- Main shell of a round indoor robot; it houses the sensors.
- Datum: drum axis, floor z 0, front −y, angles from the front toward +x.
- Meets a ring at z 161.5 and a skirt at z 66, both 140 mm in radius; at the front the skirt's edge climbs to z 80, round the screw. Their spigots enter the body by 3 mm: the ring's is 137 mm in radius, the skirt's 137.8 mm. An M4 screw at the front, z 80, enters a tab whose face is at y −135.6.
- Lidar head: 73 mm across, axis at y −86, z 95 to 122, must see 200° ahead. Its laser and lens look out 17.5 and 18 mm to either side of the axis.
- Camera face: 72 x 20 mm, front, z 147.5. The camera's bracket is held by two M3 screws at x ±20, y −103.6, and its foot rests at z 133.5.
- Ultrasonic pairs: 16 mm, 26 mm apart, ±42.5°, z 82.
- Light bars: 45.6 x 7.6 mm, ±66.5°; microphones: 6.5 mm necks, ±89°; all at z 147.5.
- Stop button: M16, −130°, z 138, pushed with 100 N.
- Rear panel: 68 x 52 mm, outer face y 125, z 118, with four M3 screws 58 x 42 mm apart. Warm air leaves beside it.
- Front knocks: 150 N at z 92.
- 200 a year; moulds with two side slides at most.

Openings on every side meet a limit of two slides, and that decides the shape. The body is moulded in ABS between an upper and a lower core that meet at z 112, the lidar's level. From there the inside drafts 0.6° both ways, so the plain wall runs from 3.3 mm down to 2.8 mm.

The front slide forms the lidar slot, camera window and screw seat. The rear slide forms the panel's bay and two vent slits of 4 x 47 mm. Ultrasonic, light, microphone and button holes would each need another slide, so they are cut afterwards.

The slot is 23 mm high at its ends and opens slightly toward the front. Its back wall starts at y −60, sweeps back 10° to each side for the view, and curves round the lidar's head with 4.5 mm of room. Laser and lens sit off the axis: a wall from y −79 with 18° of sweep would cut them off at its corners beside the head, 1 to 2° behind square, and leave about 183°. At 10° behind square this wall lies 26 cos 10° − 18 = 7.6 mm behind the lens's line, so the lidar sees its 200°. The wall needs the place of the two 10 mm deck posts at x ±57.4, y −49.9. The frame's designer is asked to move them back 10 mm, with their holes in the middle plate and their lugs on the ring, which leaves 1.8 mm between post and wall. The lidar's lead then turns in behind its post, and the computer's supply lead, at x −103, y −37, stays below z 95, under the slot. The stop button gets a flat 3 mm thick, so that its nut seats squarely on the round wall. A 1.7 mm rib at the rear clocks the ring.

The part in build123d (millimetres):

```python
"""Body."""

from math import cos, radians, sin, sqrt, tan
from build123d import *

INSERT_D = 4
INSERT_HOLE_L = 6
INSERT_BOSS_D = 8
BODY_R = 140
WALL, CORE_DRAFT, DRAFT = 3, 0.6, 1
CORE_R = 136.7  # inside the body at the slot's level, where its two cores meet
LAP_R = 137.8
LAP_H = 3
LAP_PLAY = 0.8
RING_Z = 161.5  # the top ring's joint
LEDGE_R = 110
KEY_W = 1.7
KEY_DEPTH = 3
KEY_PLAY = 0.1
LINE_Z, LINE_W, LINE_DEPTH, LINE_PEAK_X, LINE_RING_D = 66, 0.8, 0.6, 16, 15
SLOT_Z, SLOT_H, SLOT_BEVEL, SLOT_BLEND = 112, 23, 4, 3
SLOT_FLOOR_R, SLOT_END = 129, 83.3  # the shallow ends of the slot, and the azimuth of their centres
SLOT_APEX_Y, SLOT_SWEEP, SLOT_CORNER = -60, 10, 14  # its back wall stays behind the lines of the lidar's laser and lens, to 10 degrees behind square
SLOT_BACK_H = SLOT_H + 2 * WALL + 1
PORT_Z, PORT_D, PORT_HOLE, PORT_SEAT_Y, PORT_PAD_W = 80, 8.6, 5, -137.7, 10
BAND_Z = 147.5  # camera, light bars and microphones
VENT_X, VENT_W, VENT_Z, VENT_H, VENT_DEPTH, VENT_GAP = 60, 22, 120.5, 53, 1.4, 4
TAB_Y = -135.6
LIDAR_Y = -86
LIDAR_HOLE_D = 82
FACE_W, FACE_H, FACE_T, FACE_R, FACE_PLAY, FACE_FLARE = 72, 20, 2, 135.6, 0.3, 10
CAMERA_T = 11
CAMERA_R = FACE_R - FACE_T - CAMERA_T
BRACKET_DROP = 14
BRACKET_SCREW_X, BRACKET_SCREW_BACK = 20, 19
SONAR_AZ, SONAR_Z, SONAR_FACE_R, SONAR_PAD_H, SONAR_PAD_FLARE = (42.5, -42.5), 82, 138.4, 18.5, 45
SONAR_PITCH = 26
SONAR_L = 12
SONAR_HOLE = 16.5
SONAR_R = SONAR_FACE_R - SONAR_L
LIGHT_AZ = (66.5, -66.5)
LIGHT_W = 46
LIGHT_H = 8
LED_BOARD_R = 125.5
MIC_AZ = (89, -89)
MIC_CUP_D = 8.5
MIC_SEAT_R = 138.7
MIC_HOLE = 6.5
STOP_AZ, STOP_Z, STOP_SEAT_R, STOP_WALL, STOP_PAD_H, STOP_HOLE = -130, 138, 139.2, 3, 22, 16.25
PANEL_W = 68
PANEL_H = 52
PANEL_T = 2
PANEL_Y = 125
PANEL_Z = 118
PANEL_SCREWS = (58, 42)
BAY_PLAY, BAY_FRAME_T = 0.3, 3.8
SIDES = (1, -1)
TOP = (Align.CENTER, Align.CENTER, Align.MAX)


def polar(azimuth, r):
    return r * sin(radians(azimuth)), -r * cos(radians(azimuth))


def radial(azimuth, r, z):
    """The upright plane that faces outward at that azimuth, with its y up."""
    return Plane((*polar(azimuth, r), z), x_dir=(*polar(azimuth + 90, 1), 0), z_dir=(*polar(azimuth, 1), 0))


def corners(size, at=(0, 0)):
    return [(at[0] + i * size[0] / 2, at[1] + j * size[1] / 2) for j in (-1, 1) for i in (-1, 1)]


def turned(*outline):
    """A round body about z from its half outline (radius, height)."""
    with BuildPart() as body:
        with BuildSketch(Plane.XZ):
            Polygon(*outline, align=None)
        revolve(axis=Axis.Z)
    return body.part


def tube(outside, inside, z0, z1):
    return turned((inside, z0), (outside, z0), (outside, z1), (inside, z1))


def wall_r(z):
    """The body's inner radius at a height."""
    return CORE_R + abs(z - SLOT_Z) * tan(radians(CORE_DRAFT))


def inner_drum():
    return turned((0, LINE_Z), *[(wall_r(z), z) for z in (LINE_Z, SLOT_Z, RING_Z)], (0, RING_Z))


def slot_plan(grown):
    """The lidar slot seen from above: all that lies in front of its back wall, grown into the body."""
    apex, far = SLOT_APEX_Y + grown / cos(radians(SLOT_SWEEP)), 2 * BODY_R
    with BuildSketch() as core:
        Polygon((0, apex), (far, apex + far * tan(radians(SLOT_SWEEP))), (0, far), (-far, apex + far * tan(radians(SLOT_SWEEP))), align=None)
        with Locations(Rot(0, 0, 90)):
            Circle(SLOT_FLOOR_R - grown, mode=Mode.INTERSECT)
        fillet([v for v in core.vertices() if abs(v.X) > BODY_R / 2 and v.Y < -1], SLOT_CORNER - grown)
        with Locations(Location((0, LIDAR_Y, 0), -90)):
            Circle(LIDAR_HOLE_D / 2 + grown, mode=Mode.SUBTRACT)
    with BuildSketch() as plan:
        with Locations((0, SLOT_H)):
            Rectangle(far + SLOT_H, BODY_R + 2 * SLOT_H, align=(Align.CENTER, Align.MAX))
        add(core.sketch, mode=Mode.SUBTRACT)
    return plan.sketch


def slot_side(height, draft):
    """The slot seen from the side, right across the body: a round end, from which floor and ceiling open toward the front."""
    end, r, a, run = polar(SLOT_END, BODY_R)[1], height / 2, radians(draft), BODY_R
    y, z = end + r * sin(a), r * cos(a)
    with BuildPart() as side:
        with BuildSketch(Plane.YZ.offset(-BODY_R - 5)):
            with BuildLine():
                ThreePointArc((y, SLOT_Z - z), (end + r, SLOT_Z), (y, SLOT_Z + z))
                Polyline((y, SLOT_Z + z), (y - run, SLOT_Z + z + run * tan(a)), (y - run, SLOT_Z - z - run * tan(a)), (y, SLOT_Z - z))
            make_face()
        extrude(amount=2 * BODY_R + 10, dir=(1, 0, 0))
    return side.part


def lidar_slot():
    with BuildPart() as slot:
        with BuildSketch(Plane.XY.offset(SLOT_Z)):
            add(slot_plan(0))
        extrude(amount=SLOT_H, both=True)
        add(slot_side(SLOT_H, CORE_DRAFT), mode=Mode.INTERSECT)
    return slot.part


def slot_bevel(grown=0):
    """The bevel round the slot's mouth, grown into the body."""
    half, depth = SLOT_H / 2 - 2 + grown * sqrt(2), SLOT_BEVEL + 3
    flare = ((half, 0), (half + depth, depth))
    across = lambda a: Plane(radial(a, BODY_R + 1 - depth, SLOT_Z).origin, x_dir=(0, 0, 1), z_dir=(*polar(a + 90, 1), 0))
    with BuildPart() as bevel:
        with BuildSketch(across(-SLOT_END)):
            Polygon(*flare, *[(-u, v) for u, v in reversed(flare)], align=None)
        revolve(axis=Axis.Z, revolution_arc=2 * SLOT_END)
        for side in SIDES:
            with BuildSketch(end := across(side * SLOT_END)):
                Polygon((0, 0), *flare, (0, depth), align=None)
            revolve(axis=Axis(end.origin, end.y_dir * -side), revolution_arc=180)
    return bevel.part


def under_line(rise):
    """All that lies under the styling line, moved up by rise. At the front the line climbs to the screw and dips under its ring."""
    mitre, far = rise * tan(radians(22.5)), BODY_R + 5
    path = [(far, LINE_Z + rise), (LINE_PEAK_X + PORT_Z - LINE_Z + mitre, LINE_Z + rise), (LINE_PEAK_X + mitre, PORT_Z + rise)]
    with BuildPart() as under:
        with BuildSketch(Plane.XZ):
            Polygon((far, 0), *path, *[(-x, z) for x, z in reversed(path)], (-far, 0), align=None)
            with Locations((0, PORT_Z)):
                Circle(LINE_RING_D / 2 - rise, mode=Mode.SUBTRACT)
        extrude(amount=far)
        Box(2 * far, far, LINE_Z + rise, align=(Align.CENTER, Align.MIN, Align.MIN))
    return under.part


def body_room():
    """The inside of the body, with draft up and down from the slot's level.."""
    lean, frame, lap_top = tan(radians(CORE_DRAFT)), PANEL_Y - PANEL_T - BAY_FRAME_T, LINE_Z + LAP_H + LAP_PLAY
    with BuildPart() as backing:
        for rise in (-SLOT_H, 0, SLOT_H):
            with BuildSketch(Plane.XY.offset(SLOT_Z + rise)):
                add(slot_plan(WALL + 0.1 - abs(rise) * lean))
        loft(ruled=True)
        add(slot_side(SLOT_BACK_H, 0), mode=Mode.INTERSECT)
    with BuildPart() as room:
        add(inner_drum())
        add(turned((0, LINE_Z), (LAP_R + LAP_PLAY, LINE_Z), (LAP_R + LAP_PLAY - 0.05, lap_top), (0, lap_top)))
        add(backing.part, mode=Mode.SUBTRACT)
        add(slot_bevel(WALL), mode=Mode.SUBTRACT)
        # Box behind the rear panel
        for z in (PANEL_Z - PANEL_H / 2 - WALL - BAY_PLAY, SLOT_Z, PANEL_Z + PANEL_H / 2 + WALL + BAY_PLAY):
            inset = abs(z - SLOT_Z) * lean
            with BuildSketch(Plane.XY.offset(z)):
                with Locations((0, frame - 0.2 + inset)):
                    Rectangle(PANEL_W + 2 * (WALL + 2 * BAY_PLAY - inset), PANEL_H, align=(Align.CENTER, Align.MIN))
        loft(ruled=True, mode=Mode.SUBTRACT)
        # Flats behind the camera's window and the front screw
        with BuildSketch(Plane.YZ):
            Polygon((-BODY_R, SLOT_Z + SLOT_H / 2), (0.1 - FACE_R, SLOT_Z + SLOT_H / 2), (0.1 - FACE_R - (RING_Z - SLOT_Z - SLOT_H / 2) * lean, RING_Z - LAP_H - 1),
                    (-BODY_R, RING_Z - LAP_H - 1), align=None)
        extrude(amount=FACE_W / 2, both=True, mode=Mode.SUBTRACT)
        with Locations((0, TAB_Y, PORT_Z - PORT_PAD_W / 2)):
            Box(PORT_PAD_W, WALL, SLOT_Z - PORT_Z, align=(Align.CENTER, Align.MAX, Align.MIN), mode=Mode.SUBTRACT)
        # Flat for the stop button's nut
        seat, low, high = STOP_SEAT_R - STOP_WALL, STOP_Z - STOP_PAD_H / 2, STOP_Z + STOP_PAD_H / 2
        with BuildSketch(radial(STOP_AZ - 90, 0, 0)):
            Polygon((seat - (low - SLOT_Z) * lean, SLOT_Z), (BODY_R, SLOT_Z), (BODY_R, high), (seat, high), (seat, low), align=None)
        extrude(amount=STOP_PAD_H, both=True, mode=Mode.SUBTRACT)
        # The top ring's key stands on the panel's box
        for z in (PANEL_Z + PANEL_H / 2, RING_Z - 2 * KEY_PLAY):
            grown = (RING_Z - z) * lean
            with BuildSketch(Plane.XY.offset(z)):
                with Locations((0, wall_r(RING_Z) - KEY_DEPTH - grown)):
                    Rectangle(KEY_W + 2 * grown, 2 * KEY_DEPTH, align=(Align.CENTER, Align.MIN))
        loft(ruled=True, mode=Mode.SUBTRACT)
    return room.part


def insert_boss(height):
    """A drafted boss that reaches down from z = 0, with the hole for a heat-set insert."""
    r = INSERT_BOSS_D / 2
    return turned((INSERT_D / 2, 0), (r, 0), (r + height * tan(radians(DRAFT)), -height), (0, -height), (0, -INSERT_HOLE_L), (INSERT_D / 2, -INSERT_HOLE_L))


BRACKET_BOSSES = [(side * BRACKET_SCREW_X, BRACKET_SCREW_BACK - CAMERA_R, BAND_Z - BRACKET_DROP) for side in SIDES]


def camera_window():
    """The opening behind the camera's face."""
    with BuildPart() as window:
        with BuildSketch(radial(0, FACE_R, BAND_Z)):
            SlotOverall(FACE_W + 2 * FACE_PLAY, FACE_H + 2 * FACE_PLAY)
        extrude(amount=-2 * WALL, taper=DRAFT / 2)
    return window.part


def body_moulding():
    """The body as it leaves the mould: a front slide forms slot, camera window and screw seat, a rear slide the vents and the panel's bay."""
    cut, flare = dict(mode=Mode.SUBTRACT), 2 * tan(radians(DRAFT))
    with BuildPart() as body:
        add(tube(BODY_R, 0, LINE_Z, RING_Z))
        add(lidar_slot(), **cut)
        add(slot_bevel(), **cut)
        fillet([edge for face in body.faces().filter_by(GeomType.CONE) for edge in face.edges() if edge.geom_type != GeomType.LINE], SLOT_BLEND)
        add(body_room(), **cut)
        add(under_line(LINE_W / 2), **cut)
        with Locations((0, LIDAR_Y, SLOT_Z)):
            Cylinder(LIDAR_HOLE_D / 2, SLOT_H, rotation=(0, 0, -90), align=TOP, **cut)
        with Locations(*BRACKET_BOSSES):
            add(insert_boss(BAND_Z - BRACKET_DROP - SLOT_Z - SLOT_BACK_H / 2 + 1))

        # Camera window, front screw with its ring, and flats for the ultrasonic pairs and the stop button
        add(camera_window(), **cut)
        with BuildSketch(radial(0, FACE_R, BAND_Z)):
            SlotOverall(FACE_W + 2 * FACE_PLAY, FACE_H + 2 * FACE_PLAY)
        extrude(amount=2 * WALL, taper=-FACE_FLARE, **cut)
        with Locations(radial(0, BODY_R + 1, PORT_Z)):
            CounterBoreHole(PORT_HOLE / 2, PORT_D / 2, BODY_R + 1 + PORT_SEAT_Y, 2 * WALL)
        with BuildSketch(radial(0, BODY_R - LINE_DEPTH, PORT_Z)):
            Circle(LINE_RING_D / 2 + LINE_W / 2)
            Circle(LINE_RING_D / 2 - LINE_W / 2, **cut)
        with BuildSketch(*[radial(a, SONAR_FACE_R, SONAR_Z) for a in SONAR_AZ]):
            Rectangle(2 * SONAR_PITCH, SONAR_PAD_H)
        extrude(amount=WALL, taper=-SONAR_PAD_FLARE, **cut)
        with BuildSketch(radial(STOP_AZ, STOP_SEAT_R, STOP_Z)):
            Rectangle(2 * STOP_PAD_H, STOP_PAD_H)
        extrude(amount=WALL, **cut)

        # Air vents: a shallow recess with an open slit at its rear edge
        with BuildPart(**cut):
            with BuildSketch(radial(180, 0, VENT_Z)):
                with GridLocations(2 * VENT_X + VENT_W, 0, 2, 1):
                    RectangleRounded(VENT_W, VENT_H, 1.5)
            extrude(amount=BODY_R)
            add(tube(BODY_R - VENT_DEPTH, 0, LINE_Z, RING_Z), **cut)
        with BuildSketch(radial(180, LEDGE_R, VENT_Z)):
            with GridLocations(2 * VENT_X + VENT_GAP, 0, 2, 1):
                Rectangle(VENT_GAP, VENT_H - 2 * WALL)
        extrude(amount=BODY_R - LEDGE_R, **cut)

        # Bay of the rear panel
        for depth in (0, BODY_R - LEDGE_R):
            with BuildSketch(radial(180, PANEL_Y - PANEL_T + depth, PANEL_Z)):
                grown = 2 * BAY_PLAY + depth * flare
                RectangleRounded(PANEL_W + grown, PANEL_H + grown, 1 + grown / 2)
        loft(ruled=True, **cut)
        with BuildSketch(radial(180, PANEL_Y - PANEL_T, PANEL_Z)):
            Rectangle(PANEL_SCREWS[0] + 4, PANEL_SCREWS[1] + 4)
            with Locations(*corners(PANEL_SCREWS)):
                Rectangle(INSERT_BOSS_D, INSERT_BOSS_D, **cut)
                Circle(INSERT_D / 2)
        extrude(amount=-2 * WALL, **cut)
    return body.part


with BuildPart() as body:
    add(body_moulding())
    with BuildSketch(*[radial(a, SONAR_R, SONAR_Z) for a in SONAR_AZ]):
        with GridLocations(SONAR_PITCH, 0, 2, 1):
            Circle(SONAR_HOLE / 2)
    with BuildSketch(*[radial(a, LED_BOARD_R, BAND_Z) for a in LIGHT_AZ]):
        SlotOverall(LIGHT_W, LIGHT_H)
    with BuildSketch(radial(STOP_AZ, LED_BOARD_R, STOP_Z)):
        Circle(STOP_HOLE / 2)
    extrude(amount=BODY_R - LED_BOARD_R + 1, mode=Mode.SUBTRACT)
    with Locations(*[radial(a, BODY_R + 1, BAND_Z) for a in MIC_AZ]):
        CounterBoreHole(MIC_HOLE / 2, MIC_CUP_D / 2, BODY_R + 1 - MIC_SEAT_R, 2 * WALL)

result = body.part
```
